Two levels of a drone's electronics stack use this same piece, so 1,200 are needed each year. One carries the autopilot, 44 × 72 mm and 60 g. The other carries a satellite receiver, 42 × 56 mm and 40 g. Both units are stuck down at the centre, long side along y.

Nylon M3 standoffs, 5.5 mm across flats, clamp each level at x ±35, y ±32 from that centre. The bay around the stack leaves x ±58, y −58 to +44.

The autopilot has sockets in all four walls, and leads from its long sides must reach the level below. A hard landing gives 13 g, about 8 N under the autopilot. Cooling air should get to the underside of the units.

With 8 N at most on it, the shelf can be thin. I use 2 mm birch plywood, laser cut. One outline for both levels means one drawing and one spare.

The size is 82 × 76 mm. That leaves 4.4 mm of wood between each Ø3.2 standoff hole and the side edge, and the autopilot's 72 mm length lies fully on the shelf.

Leads leave the autopilot's long walls at x ±22. Two slots, 10 × 46 mm, lie just outside them at x 26 to 36, so a lead can turn straight down.

Four slots of 30 × 6 mm under the unit save weight and let air reach its base. The wood between and beside them stays as the surface for the adhesive.

CAD program (CadQuery, mm):

```python
"""Shelf. Carries the autopilot on one level and the survey receiver on the next."""

import cadquery as cq

THIN = 2
STACK_HOLES = (70, 64)
SHELF = (82, 76)

shelf = (
    cq.Workplane("XY")
    .box(*SHELF, THIN, centered=(True, True, False))
    .edges("|Z")
    .fillet(5)
    .faces(">Z")
    .workplane(origin=(0, 0, THIN))
    .rarray(*STACK_HOLES, 2, 2)
    .hole(2 * 1.6)
    .faces(">Z")
    .workplane(origin=(0, 0, THIN))
    .pushPoints([(-62 / 2, 0), (62 / 2, 0)])
    .slot2D(46, 10, 90)  # leads
    .cutThruAll()
    .faces(">Z")
    .workplane(origin=(0, 0, THIN))
    .rarray(1, 14, 1, 4)
    .slot2D(30, 6)
    .cutThruAll()
)

result = shelf
```
